The tilting arm of a robot's camera mast straddles a servo and carries the camera's lift on its left side, 100 a year; measure from the tilt axis, x forward, y left from the middle, z up. On the left a servo horn presents its face at y 27.5, with four M3 threads on a 14 mm circle and a centre screw that must stay reachable, and on the right a flanged 3 x 8 x 4 bearing runs on a screw in a fixed wall whose outer face is at y -26.5, with a 0.5 mm shim between. The lift bolts to the outside of the left leg, at y 30, by M3 screws at x 7.5, z 32 and 49; a turntable lies 13 below the axis, servo and leads reach 31 above it, and the camera can be pushed sideways with 45 N at z 140.

A U of 2.5 mm 5052, laser-cut and bent, holds both pivots in one piece. It is 60 mm across and 60 mm from axis to crown, well above the leads. The legs are 24 mm wide with round ends, which pass the turntable by 1 mm.

The left leg has a 6.5 mm hole for the horn's centre screw and clinch nuts for the lift. M3 nuts want 4.8 mm from their centres to the edge; a plain 24 mm leg would give them 4.5, and its front edge could bulge as they are pressed in. So that edge stands 0.5 mm further forward from z 27 to 54, which gives them 5 mm. With the arm tilted flat forward, it is still 0.5 mm above the turntable's level. The right leg's bearing seat is drilled and reamed to 7.99 mm after bending, since bend scatter would otherwise put it off the axis. A gooseneck punch clears the first leg while the second is bent. Each leg also has three small spare holes, and the right one four more round its bearing.

The sideways push is the weak point. It makes 45 x 0.14 = 6.3 N m. If all of that went round the crown, the 24 x 2.5 mm section would see 250 MPa, above the sheet's yield of about 190. The horn takes a share, but through the foot of the left leg, which is no stronger: at the lowest spare hole the whole push would make 45 x 0.1265 = 5.7 N m on 21.6 x 2.5 mm, again 250 MPa. How crown and foot share it is to be tested before the batch is cut. If either takes over three quarters, the arm must be cut from S355 steel of the same thickness, with the lift's holes tapped M3 instead of clinched. The model still has the larger holes for clinch nuts.

The part in OpenSCAD (millimetres):

```openscad
// Arm bracket, drawn where it sits on the robot: the tilt axis is at x 120.5, z 155.

$fn = 96;
eps = 0.01;

SIDES = [-1, 1];  // right, left
CLINCH_HOLE = 4.2;
HORN_CIRCLE = 14;
TILT_X = 120.5;
TILT_Z = 155;
ARM_HALF = 30;
ARM_WIDTH = 24;
ARM_TOP = 215;
BRACKET_T = 2.5;
ARM_HOLES = [13.5, 20, 29];  // spare holes above the pivot
IDLER_SEAT = 7.99;
MAST_SCREW_X = 128;
MAST_SCREW_ZS = [187, 204];
NUT_EDGE = 5;  // from a clinch nut's centre to the leg's edge; M3 ones want 4.8

rear = TILT_X - ARM_WIDTH / 2;

// Extrudes a sketch in x and z through the leg on one side.
module on_leg(side, t = BRACKET_T) {
    translate([0, side * (ARM_HALF - BRACKET_T / 2), 0])
        rotate([90, 0, 0])
            linear_extrude(t, center = true)
                children();
}

// The arch in y and z, inset from the bracket's outer faces.
module arch(inset, bottom) {
    hull() {
        for (side = SIDES)
            translate([side * (ARM_HALF - 2 * BRACKET_T), ARM_TOP - 2 * BRACKET_T])
                circle(2 * BRACKET_T - inset);
        translate([-ARM_HALF + inset, bottom])
            square([2 * (ARM_HALF - inset), 1]);
    }
}

// The top and both legs, with bends of inside radius BRACKET_T.
module bent_strip() {
    translate([rear, 0, 0])
        rotate([90, 0, 90])
            linear_extrude(ARM_WIDTH)
                difference() {
                    arch(0, TILT_Z);
                    arch(BRACKET_T, TILT_Z - eps);
                }
}

module leg_holes(side) {
    translate([TILT_X, TILT_Z]) {
        circle(d = side < 0 ? IDLER_SEAT : 6.5);
        for (k = [0:3])
            rotate(90 * k)
                translate([HORN_CIRCLE / 2, 0])
                    circle(side < 0 ? 1.4 : 1.6);
        for (z = ARM_HOLES)
            translate([0, z])
                circle(1.2);
    }
}

difference() {
    union() {
        bent_strip();
        for (side = SIDES)
            on_leg(side)
                translate([TILT_X, TILT_Z])
                    circle(ARM_WIDTH / 2);
        // widens the leg beside the lift's nuts
        on_leg(1)
            translate([MAST_SCREW_X, MAST_SCREW_ZS[0] - NUT_EDGE])
                square([NUT_EDGE, MAST_SCREW_ZS[1] - MAST_SCREW_ZS[0] + 2 * NUT_EDGE]);
    }
    for (side = SIDES)
        on_leg(side, BRACKET_T + 2 * eps)
            leg_holes(side);
    on_leg(1, BRACKET_T + 2 * eps)
        for (z = MAST_SCREW_ZS)
            translate([MAST_SCREW_X, z])
                circle(d = CLINCH_HOLE);
}
```
